A drive wheel on our truck hangs on a rocking beam, and a coil spring presses it to the floor. This piece is the beam's seat for that spring, and it also ends the beam's downward swing.

Datum: the spring's axis at the top face of the frame's base plate; y points away from the pivot, z up.

- Beam pivot: y = −200, z = 36. Swing: 2.5° each way from level.
- Beam: upright plate, x = −8 to 4.7, with its end face at y = −26.
- Spring: 22 mm outside, 16.4 mm inside, standing on the seat. A fixed upright guide of 12 mm runs through it.
- At 2.5° down, the piece must land on the base plate, which lies under it from y = −20.
- The wheel's inner face is at x = 14, the tower at x = −16.7.

Spring force is up to 235 N. Take 500 N for the landing. Two per truck: 600 a year.

The piece is a small cantilever welded to the beam's end. The landing governs: 500 N at its far edge, 41 mm from the weld, is 20.5 Nm. The beam behind the weld is only 12.7 mm wide, so 12.7 × 9.53² / 6 = 192 mm³ carries it, at 107 MPa. Beside the guide's opening only 5 mm remains on each side, but the lever there is 16.5 mm, and the stress is about half that.

S355 plate, laser cut, needs no bend. The 25 mm width holds the 22 mm spring and leaves 1.5 mm to the wheel.

The opening is a slot, 18 × 15 mm. The beam tilts while the guide stays upright, so the longer way lies along the swing. The spring still bears on steel all round.

The far edge, 15 mm beyond the axis, makes the stop. With the underside 9.35 mm above the base plate when level, it lands at 2.5°, because 215 × sin 2.5° is 9.4 mm.

CAD program (build123d, mm):

```python
"""Spring tab. The spring's seat; it meets the base plate when the drive wheel has dropped 5.

Built about the spring's axis, with z = 0 at the tab's underside: 9.35 above the base plate's top face when the beam is level.
SPRING_AT, TAIL_Y and the 56 are counted from the middle of the truck's drive axle.
"""

from build123d import *

THREE_EIGHTHS = 9.53
TAIL_Y = 97
SPRING_AT = (131, 82)


def symmetric(*half):
    """An outline from its right half."""
    return [*half, *[(-u, v) for u, v in reversed(half)]]


with BuildPart() as tab:
    with BuildSketch() as outline:
        Polygon(*symmetric((12.5, 56 - SPRING_AT[1]), (12.5, TAIL_Y - SPRING_AT[1])), align=None)
        fillet(outline.vertices().group_by(Axis.Y)[-1], 4)
        SlotOverall(18, 15, rotation=90, mode=Mode.SUBTRACT)
    extrude(amount=THREE_EIGHTHS)

result = tab.part
```
